A code camera has to look straight down through an opening in a vehicle's base plate, with its mounting face 74 mm above the plate, and a second camera is stacked above it on posts. Measured from the optical axis, x forward, the camera has four M4 threads on a 40 mm square and a ring light 76 across, and the posts have M3 studs at 80 × 52 mm, centred 6 mm behind the axis; ribs 25 mm high leave 68 mm free across the vehicle, and a further rib crosses from x = −48 to −40. A lift shaft 32 mm in diameter, fitted after the stand, crosses at x = 65 with its axis 48 mm above the plate. Each camera weighs 190 g and its leads leave sideways; 500 vehicles are built a year.

A bridge of bent sheet holds both cameras and leaves its sides open for the leads. The load is about half a kilogram, so 2 mm galvanised sheet is enough; it is laser-cut, bent four times and needs no paint.

The legs stand 102 apart over their outsides, and the top is 76 above the base, so its underside is the camera's mounting face at 74. I set the stand 6 mm behind the axis. Its rear leg then passes 7 mm behind the cross rib, and the front one still clears the ring light by 5 and the lift shaft by 4. The camera's holes are moved 6 mm forward in the top to stay on the axis.

The stand is 62 long and fits between the ribs with 3 mm on each side. Feet 20 mm long turn outward, where a driver reaches their four M4 screws from above. The front two lie under the lift shaft, so the stand is screwed down before the shaft goes in. The M3 holes for the posts lie near the corners of the top, outside the camera's own screws.

CAD program (CadQuery, mm):

```python
"""Camera stand. x forward, z up; the origin is on the base plate, 6 behind the optical axis."""

import cadquery as cq

BASE_Z, BASE_T = 24, 8
BASE_TOP = BASE_Z + BASE_T
SHEET_T = 2
CAMERA_PITCH = 40
CAMERA_STAND, CAMERA_STAND_X, CAMERA_TRAY_PITCH = (102, 108, 62), -6, (80, 52)  # stand: width over the legs, height of its top above the floor, length
STAND_FOOT = 20


def square_of(w, h=None):
    return [(sx * w / 2, sy * (h or w) / 2) for sx in (-1, 1) for sy in (-1, 1)]


CLEAR = {3: 3.4, 4: 4.5, 5: 5.5, 6: 6.6, 8: 9, 10: 11}


def bent_hat(across, high, t, foot, r, width):
    """Hat-shaped sheet in the xz plane, bent with the inside radius r."""
    x = across / 2
    half = [(x - t, high - t), (x - t, 0), (x + foot, 0), (x + foot, t), (x, t), (x, high)]
    outline = half + [(-px, pz) for px, pz in reversed(half)]
    sheet = cq.Workplane("XZ").polyline(outline).close().extrude(width / 2, both=True)

    def bends(*levels):
        return lambda e: abs(e.Center().x) < x + t / 2 and any(abs(e.Center().z - z) < 0.01 for z in levels)

    sheet = sheet.edges("|Y").filter(bends(0, high)).fillet(r + t)
    return sheet.edges("|Y").filter(bends(t, high - t)).fillet(r)


def moved(points, at):
    return [(x + at[0], y + at[1]) for x, y in points]


def stand_feet(stand):
    """The screws in a stand's feet, about its own middle: x from leg to leg, y along the bends."""
    return square_of(stand[0] + 2 * STAND_FOOT - 14, stand[2] - 22)


CAMERA_SCREWS, TRAY_POSTS = moved(square_of(CAMERA_PITCH), (-CAMERA_STAND_X, 0)), square_of(*CAMERA_TRAY_PITCH)
size = CAMERA_STAND
top_holes = [(CAMERA_SCREWS, CLEAR[4]), (TRAY_POSTS, CLEAR[3])]

part = bent_hat(size[0], size[1] - BASE_TOP, SHEET_T, STAND_FOOT, SHEET_T, size[2])
for places, d in ((stand_feet(size), CLEAR[4]), *top_holes):
    part = part.cut(cq.Workplane("XY").pushPoints(places).circle(d / 2).extrude(size[1], both=True))

result = part
```
